The adjusting worm of a wrench turns on an axle, and also slides 7 mm along it. Please design the axle.

It spans a window 23.5 mm high; the datum is the window's upper wall. Above this wall is a blind hole, 4 mm in diameter and 3.1 mm deep. Below the window is an arm about 5.6 mm thick with a 5.00 mm through hole. The axle can only enter from below, through this arm. On its way it must pick up a loose spring (5.3 mm inside), a thrust washer and the worm, both with 5 mm bores.

The rack pushes the worm sideways with up to 2.5 kN, spread over the worm's 16.5 mm length, which starts at the upper wall. Only the upper 8.5 mm of the worm's bore fits the axle. The thrust along the axis is taken elsewhere. Grit gets in, and oil is the only care. 50,000 a year; it must stay put for good.

Side load decides the size. The upper end carries 2.5 × 15.25/23.5 = 1.62 kN. The load's centre lies 8.25 mm below the wall, close to the end of the worm's fitted bore, so the moment can reach 1.62 × 8.25 = 13.4 N m. On a 4.9 mm journal that is 1,160 MPa, so the steel must be hard: 42CrMo4, cold headed, hardened and ground. At 3.9 mm all along, the stress would be 2,300 MPa.

The upper end can be thinner, because it works mainly in shear: 1,620 N on 11.9 mm² is 136 MPa. So the axle steps down to a 3.9 mm tip, 2.8 mm long, in the blind hole. A short cone between the two diameters leads it through spring, washer and worm.

The lower end is ground to 5.02 mm over 4.7 mm and pressed into the arm. It needs no screw or clip, and ends about level with the arm's outer face. The journal's 0.1 mm of play lets the worm turn and slide. The surface is left bare and oiled.

CAD program (CadQuery, mm):

```python
"""Worm axle, upright along Z. The window's upper wall is at z = -7, not at the origin."""

import cadquery as cq

WINDOW_TOP = -7
WORM_L = 16.5
FREE_TRAVEL = 7
WORM_END = WINDOW_TOP - WORM_L
WINDOW_END = WORM_END - FREE_TRAVEL
AXLE_D, AXLE_TIP_D, AXLE_START, AXLE_END, AXLE_FIT = 5, 4, -35.7, -4.2, 0.02  # ground, and pressed into the lower arm

SEAT_R, JOURNAL_R, TIP_R = (AXLE_D + AXLE_FIT) / 2, AXLE_D / 2 - 0.05, AXLE_TIP_D / 2 - 0.05
AXLE_SHOULDER = WINDOW_TOP - 0.6
AXLE_PROFILE = [(0, AXLE_START), (SEAT_R, AXLE_START), (SEAT_R, WINDOW_END - 0.5), (JOURNAL_R, WINDOW_END), (JOURNAL_R, AXLE_SHOULDER),
                (TIP_R, WINDOW_TOP), (TIP_R, AXLE_END), (0, AXLE_END)]

result = (
    cq.Workplane("XZ")
    .polyline(AXLE_PROFILE)
    .close()
    .revolve(360, (0, 0), (0, 1))
    .faces("<Z").edges().fillet(0.3)
    .faces(">Z").edges().fillet(0.4)
)
```
